Drips collect in the sunken face of a greenhouse robot, and cameras and a circuit board sit right behind it. The water from the left corner must cross the inside of the head and leave under the jaw.

- Measured from the face's centre: x to the robot's left, v up the face, depth behind it. The face leans back 23 degrees.
- Both walls to be joined are 3 mm ABS, part of one shell. On the line x 140, depth 24.5, the recess's lower wall ends inside the head at v -106.3 and the jaw's inner face is at v -147.5, sloping up towards the side.
- A 5 mm hole is drilled through both walls on that line.
- Room behind the recess wall: a 12 mm circle about the line.
- No pressure, only drips; it must not leak inwards.
- 20 a year.

A straight tube on the line of the two holes is the shortest way out. It falls steeply, because the face leans only 23 degrees from upright, so water does not stand in it.

The tube is 10 mm outside with a 5 mm bore that continues the drilled holes, so there is no step to hold dirt. The wall of 2.5 mm matters less for strength than for glue: it gives each end a ring to bond on and seal.

The ends are what make it a special part. One meets the recess wall and the other a jaw that slopes, so each is shaped to its wall with 0.1 mm for the glue. Cutting stock tube to those shapes by hand would risk a leak over the electronics. Printed in PA12 it comes out close to shape, about 41 mm long on its axis and 45 mm over all, and its sloped end shows how to turn it. Prints scatter by about 0.3 mm, which is more than the glue's 0.1 mm, and the two walls close in towards the face, so a tube that is too long stops short of the holes. The bore can come out tight too, so clear it with a 5 mm drill first. Then try each tube dry with that drill through holes and bore, file the end that binds, and bond it with a gap-filling epoxy.

The model, in CadQuery:

```python
"""Left face drain."""

import math
import cadquery as cq

WALL = 3
BOND = 0.2
HEAD_W, HEAD_TOP, HEAD_CHIN, HEAD_WIDEST = 202, 185, -184, -20  # half width; brow, chin and widest line
HEAD_FULL = (2.9, 2.45)  # how square the outline is above and below the widest line
HEAD_EDGE_R, HEAD_SEAM, HEAD_DRAFT = 13, 45, 3
RECESS_W, RECESS_H, RECESS_D, RECESS_R, RECESS_DRAFT = 302, 210, 30, 10, 4
RECESS_FLOOR_R = 2.5
DRAIN_X = 140
DRAIN_DEPTH = 24.5
DRAIN_D = 10
DRAIN_BORE = 5


def head_point(turn, depth):
    """A point of the head's outline, laid that far behind the face."""
    c, s = math.cos(turn), math.sin(turn)
    high, n = (HEAD_TOP - HEAD_WIDEST, HEAD_FULL[0]) if s >= 0 else (HEAD_WIDEST - HEAD_CHIN, HEAD_FULL[1])
    r = (abs(c) ** n + abs(s) ** n) ** (-1 / n)
    return cq.Vector(HEAD_W * r * c, HEAD_WIDEST + high * r * s, -depth)


def head_curve(depth, inset):
    """The outline at the seam, moved in by inset and laid at that depth."""
    points = []
    for turn in (math.pi * (k / 24 - 0.5) for k in range(48)):
        along = head_point(turn + 0.01, depth) - head_point(turn - 0.01, depth)
        inward = along.cross(cq.Vector(0, 0, -1)).normalized()
        points.append(head_point(turn, depth) + inward * inset)
    return cq.Wire.assembleEdges([cq.Edge.makeSpline(points, periodic=True, parameters=list(range(49)))])


def head_front_body(inset=0.0):
    """The solid front of the head, run on past the seam: a flat face, a round edge and a drafted side."""
    draft, first, r = math.radians(HEAD_DRAFT), math.radians(5), HEAD_EDGE_R - inset
    flat = (HEAD_SEAM - HEAD_EDGE_R) * math.tan(draft) + HEAD_EDGE_R
    rows = [(inset + r * (math.cos(first) - math.cos(a)), flat - r * math.sin(a)) for a in (first + (math.pi / 2 - draft - first) * k / 8 for k in range(9))]
    depth, edge = rows[-1]
    rows += [(depth + s, edge - s * math.tan(draft)) for s in ((HEAD_SEAM + 8 + inset - depth) * (k / 7) ** 1.5 for k in range(1, 8))]
    return cq.Workplane(obj=cq.Solid.makeLoft([head_curve(*row) for row in rows]))


def recess_body(grow=0.0):
    """The face's recess; grown by a wall, what it takes from the room behind."""
    lean = math.tan(math.radians(RECESS_DRAFT))
    outline = (
        cq.Sketch()
        .rect(RECESS_W + 2 * grow * (1 - lean), RECESS_H + 2 * grow * (1 - lean))
        .vertices()
        .fillet(RECESS_R + grow)
    )
    return (
        cq.Workplane(cq.Plane((0, 0, -grow), (1, 0, 0), (0, 0, -1)))
        .placeSketch(outline)
        .extrude(RECESS_D, taper=RECESS_DRAFT)
        .faces("<Z")
        .edges()
        .fillet(RECESS_FLOOR_R + grow)
    )


def rod(d, z0, z1):
    """A cylinder along the z of the drain."""
    return (
        cq.Workplane("XZ", origin=(DRAIN_X, -RECESS_H / 2, -DRAIN_DEPTH))  # z runs down the face
        .workplane(offset=z0)
        .circle(d / 2)
        .extrude(z1 - z0)
    )


DRAIN_L = 55


def face_drain():
    """Bonded between a lower corner of the recess and the jaw; it leads the recess's water out."""
    inset = WALL + BOND / 2
    return (
        rod(DRAIN_D, -1, DRAIN_L)
        .intersect(head_front_body(inset))
        .cut(recess_body(inset))
        .cut(rod(DRAIN_BORE, -4, DRAIN_L))
    )


result = face_drain()
```
